The top and bottom edges of an air shower's nozzle panel seal on foam, but air pressure behind the panel tries to lift them off. A stiffener is wanted along each edge.

Datum: the panel's back and its outer edge.
- The panel is 860 mm wide, of 1 mm stainless sheet, with an edge flange that reaches 18.5 mm back. Screws hold it near its corners, 832 mm apart.
- The foam along the edge is squeezed by 2.5 mm. The edge must bow less than that.
- Load on the strip: 0.168 x 0.86 m x 750 Pa = 108 N, spread evenly.
- A fixed flange of the wall lies 24 mm behind the panel's back and must not be touched.
- Upright foam strips begin 421.5 mm from the panel's middle.
- The full depth is free up to 26 mm from the edge. From there to 40 mm, stay within 10 mm of the sheet.
- Filtered air, 10 to 35 °C. Four per booth make 1,200 a year.

Stiffness matters here, not strength: if the edge bows by 2.5 mm, the foam lets go and air escapes.

I fold a Z from 1 mm stainless 304, to match the panel that it is welded to. One 12 mm flange lies flat on the panel, where a spot welder reaches it. The other stands at the far end of the web, where it adds most stiffness.

The Z is 18.5 mm high, level with the panel's own edge flange. That leaves 5.5 mm to the wall's fixed flange. Its second moment is about 2,180 mm⁴. Alone, a Z also bends sideways under this load, and would bow about 5 mm, which is too much. Welded to the panel, whose sheet keeps it from moving sideways, it bows 5 x 108 x 832³ / (384 x 200,000 x 2,180) = 1.9 mm, which still leaves the foam squeezed. The panel's edge flange takes a share and reduces this further.

A length of 836 mm ends 3.5 mm short of the upright foam on each side. The part is laser-cut and needs two bends.

The part in build123d (millimetres):

```python
"""Panel edge rib. A Z section that keeps the nozzle panel's edge, at +y, on its foam against the plenum's pressure. The panel's back is z = 0, and its outer edge lies at y = 22."""

import math
from build123d import *

SKIN = 1
REBATE = 25
SEAL_SET = 5.5
PANEL_DEPTH = REBATE - SEAL_SET
EDGE_RIB_L = 836
EDGE_RIB_FLANGE = 12
Z = Vector(0, 0, 1)


def folded(points, t):
    """Section of a sheet t thick that lies to the left of the points. A corner's inside radius is t, or its third number."""
    spots = [Vector(*p[:2]) for p in points]
    ways = [(b - a).normalized() for a, b in zip(spots, spots[1:])]
    lefts = [Z.cross(w) for w in ways]
    with BuildSketch() as section:
        with BuildLine():
            for face in (0, t):
                here = spots[0] + lefts[0] * face
                for k in range(1, len(spots) - 1):
                    hand = math.copysign(1, ways[k - 1].cross(ways[k]).Z)
                    radius = (points[k][2] if len(points[k]) > 2 else t) + t * (hand > 0)
                    setback = radius * math.tan(math.radians(ways[k - 1].get_angle(ways[k])) / 2)
                    centre, arm = spots[k] - ways[k - 1] * setback + lefts[k - 1] * hand * radius, face - hand * radius
                    arc = [centre + n * arm for n in (lefts[k - 1], (lefts[k - 1] + lefts[k]).normalized(), lefts[k])]
                    Line(here, arc[0])
                    ThreePointArc(*arc)
                    here = arc[2]
                Line(here, spots[-1] + lefts[-1] * face)
            for k in (0, -1):
                Line(spots[k], spots[k] + lefts[k] * t)
        make_face()
    return section.sketch


high = PANEL_DEPTH - 2 * SKIN
with BuildPart() as rib:
    extrude(Plane.YZ * folded([(-EDGE_RIB_FLANGE, 0), (0, 0), (0, high), (EDGE_RIB_FLANGE, high)], SKIN), EDGE_RIB_L / 2, both=True)

result = rib.part
```
